Two uprights of a serving robot end side by side, and without a tie between their tops they sway. Design that tie; it also carries the head. Yearly need: 2,000.

Measure from the midpoint between the uprights, at the level of their ends. Each end is 20 x 60, the long side fore and aft, its middle 207 to the side, with M5 threads 20 before and behind. The head's frame lies flat 20 above the datum and has M4 nuts at (±95, ±20), to be screwed from below. The head's plastic top stands on the same level at (±136, ±20), drawn down by 4.8 mm tapping screws, also from below. Their heads are 9.1 across, those of the M5 screws 9.5.

A guest who pushes the head sideways with 50 N bends the tie's ends with 11 N m. The pillar's cover leaves room to 235 on each side.

Uprights below and head above are 20 mm apart, and both want flat seats. A rectangular tube of 60 x 20 x 2 mm fills the gap exactly and is as wide as the uprights. Sawn from stock 6063 aluminium to 434 mm, it ends flush with their outer faces and needs no tool but a drilling jig.

A screw through both walls would squeeze the tube flat. Each one therefore clamps a single wall and passes the other through a 10.5 mm hole, which also lets its head and the driver in. At the uprights the lower wall is clamped, through 5.5 mm holes. For the head's frame and top it is the upper wall, with 4.5 and 5.5 mm holes.

Bending is mild. Even where the holes take most from the section, 11 N m make under 10 MPa. The tube is there for stiffness, and a flat bar of the same weight would have far less.

The model, in build123d:

```python
"""Crossbar. The origin is the middle of the tube, 10 above the brief's datum."""

from build123d import *

CLEAR = {3: 3.4, 4: 4.5, 5: 5.5, 6: 6.6}
UPRIGHT_X, UPRIGHT_T, UPRIGHT_W, UPRIGHT_SLOT = 197, 20, 60, 20  # inner face, section, M5 threads from the middle
UPRIGHT_MID = UPRIGHT_X + UPRIGHT_T / 2
CROSSBAR_H, CROSSBAR_WALL, CROSSBAR_R, HEAD_WAY = 20, 2, 0.5, 10.5  # a tube as wide as the uprights ties their tops and carries the head; each screw's head passes its far wall
CROSSBAR_SCREWS = [(x, y) for x in (-95, 95) for y in (-UPRIGHT_SLOT, UPRIGHT_SLOT)]
CAP_SCREWS = [(x, y) for x in (-136, 136) for y in (-20, 20)]
SIDES = (-1, 1)


def bore(mouth, way, d, depth):
    return Solid.make_cylinder(d / 2, depth, Plane(origin=mouth, z_dir=way))


def holes(plane, spots, d, depth):
    """Holes in the piece that is being built, to this depth on both sides of the plane."""
    add([bore(plane.from_local_coords((*spot, -depth)), plane.z_dir, d, 2 * depth) for spot in spots], mode=Mode.SUBTRACT)


def both_sides(spots):
    return [(side * x, y) for side in SIDES for x, y in spots]


UPRIGHT_ENDS = both_sides([(UPRIGHT_MID, -UPRIGHT_SLOT), (UPRIGHT_MID, UPRIGHT_SLOT)])
CROSSBAR_HOLES = [(UPRIGHT_ENDS, CLEAR[5], -1), (CROSSBAR_SCREWS, CLEAR[4], 1), (CAP_SCREWS, CLEAR[5], 1)]  # places, size, and the wall that is clamped

with BuildPart() as bar:
    with BuildSketch(Plane.YZ):
        RectangleRounded(UPRIGHT_W, CROSSBAR_H, CROSSBAR_R)
        Rectangle(UPRIGHT_W - 2 * CROSSBAR_WALL, CROSSBAR_H - 2 * CROSSBAR_WALL, mode=Mode.SUBTRACT)
    extrude(amount=UPRIGHT_X + UPRIGHT_T, both=True)
    for spots, d, side in CROSSBAR_HOLES:
        holes(Plane.XY.offset(side * CROSSBAR_H / 2), spots, d, CROSSBAR_WALL)
        holes(Plane.XY.offset(-side * CROSSBAR_H / 2), spots, HEAD_WAY, CROSSBAR_WALL)

result = bar.part
```
